Background: a mobile robot has a scanner slot round its body. This part closes the slot from above and carries the upper covers and some electronics. 300 a year. Datum: the robot's middle; x across, y along.

- Stands on four 14 mm posts with M6 threads at (±172, ±254).
- A lifting unit, 366 wide and 490 long, is lowered through it.
- Cables come up at both ends of that unit, within 75 of the centre line. Clip-on rubber trim covers the plate's straight edges there, but not the corners.
- Covers stand on top, with M4 at (232, -330), (232, -165), (232, 100), (232, 165), (232, 330) and (±130, 372), and the same half a turn round. Their outline is 520 x 800 with 70 mm corners, and its ends are bowed to a radius of 1500 mm.
- M4 pairs for a radio, a speaker that sounds downward, a battery, a socket and a camera.
- The scan plane is 10 mm below the underside. Hands reach into the slot.

A flat ring does this job, so I cut it from 4 mm S235 in one laser operation and tap it. Four millimetres gives an M4 screw nearly six turns of thread, and no nut or bend hangs down toward the scan plane.

The outline runs 12 mm inside the covers' outline, so they hide the edge. The opening is 378 x 496 mm with 25 mm corners, which leaves the lifting unit 6 mm each side and 3 mm at each end. The rounded corners also keep 3.7 mm of steel between the opening and the post holes. That is the tightest land on the plate.

A second cut, 150 mm wide and 566 mm long, adds a 35 mm deep bay at each end for the cables, with 5 mm tie holes beside it. The trim leaves the bays' corners bare, and a cable can chafe on the laser-cut edge there. The bays' edges must be broken by 0.5 mm too, which the program doesn't do yet. Seven holes of 7 mm let the speaker through. I break both edges of the outline by 0.5 mm, because a hand in the slot touches them.

The part in build123d (millimetres):

```python
"""Ceiling plate. z is the height above the floor: the underside lies at 196 and the top at 200."""

import math
from functools import cache
from build123d import *

WIDTH, LENGTH = 520, 800
CORNER_R, END_R = 70, 1500  # the ends are bowed
CORNER_X = WIDTH / 2 - CORNER_R
END_CENTRE = LENGTH / 2 - END_R
CORNER_Y = END_CENTRE + math.sqrt((END_R - CORNER_R) ** 2 - CORNER_X ** 2)
BAND_Z = 200
PLATE = 4
EDGE_BREAK = 0.5  # on both edges of the outline, which a hand meets in the scanner slot
TIE_HOLE = 5
POST_X = 172
POST_Y = 254
CEILING_Z, CEILING_INSET, CEILING_OPENING, CABLE_WAY = BAND_Z - PLATE, 12, (378, 496), (150, 566)
CEILING_TIES = [(x, y) for x in (105, 140) for y in (268, 286)]
RADIO_AT, RADIO_HOLE, SPEAKER_AT, SPEAKER_HOLE, STANDBY_AT, STANDBY_HOLE = (-125, 320), 49, (-20, 320), 32, (100, 320), 43
OUTLET_AT = (-130, -338)
OUTLET_HOLE = 36
CAMERA_FOOT = (25, -336)
CLEAR = {3: 3.4, 4: 4.5, 5: 5.5, 6: 6.6, 8: 9, 10: 11}  # ISO 273 clearance holes
LOW = (Align.CENTER, Align.CENTER, Align.MIN)
UP = (0, 0, 1)


def four(x, y):
    return [(x, y), (-x, y), (-x, -y), (x, -y)]


def two(half, centre=(0, 0)):
    return [(centre[0] - half, centre[1]), (centre[0] + half, centre[1])]


def turned(spots):
    """The spots, and the same half a turn round the robot's middle."""
    return [*spots, *[(-x, -y) for x, y in spots]]


BAND_SIDE_POSTS, BAND_CORNER_POSTS = [[(232, y) for y in ys] for ys in ((-330, -165, 100), (165, 330))]
BAND_END_POSTS = two(130, (0, 372))
BAND_POSTS = turned(BAND_SIDE_POSTS + BAND_CORNER_POSTS + BAND_END_POSTS)
CEILING_UNIT_SCREWS = [*two(RADIO_HOLE, RADIO_AT), *two(SPEAKER_HOLE, SPEAKER_AT), *two(STANDBY_HOLE, STANDBY_AT), *two(OUTLET_HOLE, OUTLET_AT)]


def rods(d, spots, z0, z1, plane=Plane.XY, mode=Mode.ADD):
    with Locations(*[plane.location * Pos(u, v, z0) for u, v in spots]):
        Cylinder(d / 2, z1 - z0, align=LOW, mode=mode)


def holes(d, spots, z0, z1, plane=Plane.XY):
    rods(d, spots, z0, z1, plane, Mode.SUBTRACT)


def slab(w, l, r, z0, z1, spots=((0, 0),), plane=Plane.XY, mode=Mode.ADD):
    with BuildSketch(plane.offset(z0)) as face:
        with Locations(*spots):
            RectangleRounded(w, l, r)
    extrude(face.sketch, z1 - z0, dir=plane.z_dir, mode=mode)


def break_edges(*faces):
    """Chamfers the outline of each face."""
    chamfer([edge for face in faces for edge in face.outer_wire().edges()], EDGE_BREAK)


@cache
def plan(inset=0):
    """The body's outline from above: straight sides, round corners and bowed ends."""
    r, side = CORNER_R - inset, WIDTH / 2 - inset
    reach = (END_R - inset) / (END_R - CORNER_R)
    x, y = CORNER_X * reach, END_CENTRE + (CORNER_Y - END_CENTRE) * reach
    with BuildSketch() as outline:
        with BuildLine():
            for s in (1, -1):
                Line((s * side, -s * CORNER_Y), (s * side, s * CORNER_Y))
                RadiusArc((s * side, s * CORNER_Y), (s * x, s * y), -r)
                ThreePointArc((s * x, s * y), (0, s * (LENGTH / 2 - inset)), (-s * x, s * y))
                RadiusArc((-s * x, s * y), (-s * side, s * CORNER_Y), -r)
        make_face()
    return outline.sketch


def upright(inset, z0, z1, mode=Mode.ADD):
    extrude(plan(inset).moved(Pos(0, 0, z0)), z1 - z0, dir=UP, mode=mode)


with BuildPart() as plate:
    upright(CEILING_INSET, CEILING_Z, BAND_Z)
    break_edges(*plate.faces().filter_by(Plane.XY))
    slab(*CEILING_OPENING, 25, CEILING_Z, BAND_Z, mode=Mode.SUBTRACT)  # the lifting unit passes
    slab(*CABLE_WAY, 12, CEILING_Z, BAND_Z, mode=Mode.SUBTRACT)
    holes(CLEAR[6], four(POST_X, POST_Y), CEILING_Z, BAND_Z)
    holes(TIE_HOLE, [p for spot in CEILING_TIES for p in four(*spot)], CEILING_Z, BAND_Z)
    holes(4, [*BAND_POSTS, *CEILING_UNIT_SCREWS, *two(CAMERA_FOOT[0], (0, CAMERA_FOOT[1]))], CEILING_Z, BAND_Z)
    with Locations((*SPEAKER_AT, BAND_Z)):  # grille
        Hole(3.5)
        with PolarLocations(13, 6):
            Hole(3.5)

result = plate.part
```
